This piece carries an encoder's glass disc on the end of a motor shaft and runs in the encoder's own bearings. Distances are from the shaft shoulder that it butts on.

- Shaft stub: 9.98 diameter, 19.5 long, with an M4 thread in its end. One M4 screw holds the piece.
- A 3 mm pin stands out of the stub at 2, to radius 6.9, and sets the angle.
- Two bearings of 15 bore have their outer faces at 3.9 and 17.1. Their fixed flanges are 26 in diameter. A 0.5 shim lies behind the rear one.
- In front of them go a wave washer 1 high and a circlip for a 15 shaft (groove 14.3 x 1.1).
- Glass disc: 54 outside, 16 bore, 1 thick, front face at 20. It is centred by its lines under a microscope and cemented.
- Up to 3000 rpm. 4,000 a year.

The disc must run true, so bore, barrel and disc seat are turned in one chucking from free-cutting bar, and the piece is then parted off.

The barrel is 14.98 in diameter, which leaves room for cement in the bearings, with a 2.5 wall round the stub. The bore is 20 deep and the stub 19.5 long, so the nose seats on the shoulder and the stub never touches bottom. A 3 mm web takes the M4 screw.

The disc lies on a 26 flange. Its pilot is 15.8, which leaves 0.1 all round for shifting the disc until its lines run true.

In front of that flange an 18.5 collar, 0.9 high, presses on the shim and keeps the turning flange clear of the fixed bearing. The circlip groove ends at 2.9, just where the washer needs its stop. A slot 3.04 wide and 3.8 long in the nose fits the pin closely.

The part in CadQuery (millimetres):

```python
"""Disc hub. z = 0 is the seat of the disc, level with the floor of the bore; the nose, which butts on the shaft shoulder, is at z = -20."""

import cadquery as cq

FLANGE_T = 18
LEAD_IN = 0.5
FRAME_L = 157
FRAME_END_AT = FLANGE_T + FRAME_L
STUB_D = 10
STUB_AT = 229.3
PIN_D = 3
ENCODER_CLIP = (14.3, 1, 2.2, 3.6, 1.1, 1.7)
PAD_END = 55
PAD_AT = FRAME_END_AT + PAD_END
SPRING_PLATE_T = 0.3
CARRIER_AT = PAD_AT + SPRING_PLATE_T
CARRIER_BOSS_FROM = 4
CARRIER_BOSS_TO = 15
ENCODER_BEARING, BEARING_FLANGE, SMALL_LEAD, GLUE_PLAY = (15, 24, 5, 17.9, 21.8, 2.4), (26, 1.1), 0.3, 0.02
ENCODER_WAVE = (15.3, 18.6, 0.25, 1, 0)
CODE_BORE = 16
CODE_PLAY = 0.2
DISC_HUB_D, DISC_HUB_WEB, DISC_SEAT_T, DISC_HUB_COLLAR, DISC_HUB_COLLAR_L = 26, 3, 1.5, 18.5, 2.4
DISC_HUB_BORE_L, PIN_SLOT_W, PIN_SLOT_L = 20, PIN_D + 0.04, 3.8
CODE_AT = STUB_AT + DISC_HUB_BORE_L
CLEARANCE = {3: 3.4, 4: 4.5, 5: 5.5}


def section(points):
    """A half section of (radius, z) points, to be revolved about z."""
    return cq.Workplane("XZ").polyline(points).close()


ENCODER_BEARINGS_AT = (CARRIER_AT + CARRIER_BOSS_FROM - BEARING_FLANGE[1], CARRIER_AT + CARRIER_BOSS_TO + BEARING_FLANGE[1])  # their outer faces
ENCODER_CLIP_AT = ENCODER_BEARINGS_AT[0] - ENCODER_WAVE[3]
HUB_BARREL_R, HUB_PILOT_R = (ENCODER_BEARING[0] - GLUE_PLAY) / 2, (CODE_BORE - CODE_PLAY) / 2
HUB_OUTSIDE = [(HUB_BARREL_R - SMALL_LEAD, -DISC_HUB_BORE_L), (HUB_BARREL_R, SMALL_LEAD - DISC_HUB_BORE_L), (HUB_BARREL_R, -DISC_HUB_COLLAR_L), (DISC_HUB_COLLAR / 2, -DISC_HUB_COLLAR_L),
               (DISC_HUB_COLLAR / 2, -DISC_SEAT_T), (DISC_HUB_D / 2, -DISC_SEAT_T), (DISC_HUB_D / 2, 0)]
HUB_PILOT = [(HUB_PILOT_R, 0), (HUB_PILOT_R, DISC_HUB_WEB - LEAD_IN), (HUB_PILOT_R - LEAD_IN, DISC_HUB_WEB)]
HUB_INSIDE = [(STUB_D / 2 + LEAD_IN, -DISC_HUB_BORE_L), (STUB_D / 2, LEAD_IN - DISC_HUB_BORE_L), (STUB_D / 2, 0), (CLEARANCE[4] / 2, 0), (CLEARANCE[4] / 2, DISC_HUB_WEB)]
ENCODER_GROOVE = (ENCODER_CLIP[0], ENCODER_CLIP_AT - ENCODER_CLIP[4] - CODE_AT, ENCODER_CLIP_AT - CODE_AT)

d, start, end = ENCODER_GROOVE
hub = section(HUB_OUTSIDE + HUB_PILOT + HUB_INSIDE[::-1]).revolve(360, (0, 0, 0), (0, 1, 0))
groove = section([(d / 2, start), (d, start), (d, end), (d / 2, end)]).revolve(360, (0, 0, 0), (0, 1, 0))
pin_slot = (
    cq.Workplane("XY", origin=(0, 0, -DISC_HUB_BORE_L))
    .box(STUB_D, PIN_SLOT_W, PIN_SLOT_L, centered=(False, True, False))  # for the shaft's pin
)

result = hub.cut(groove).cut(pin_slot)
```
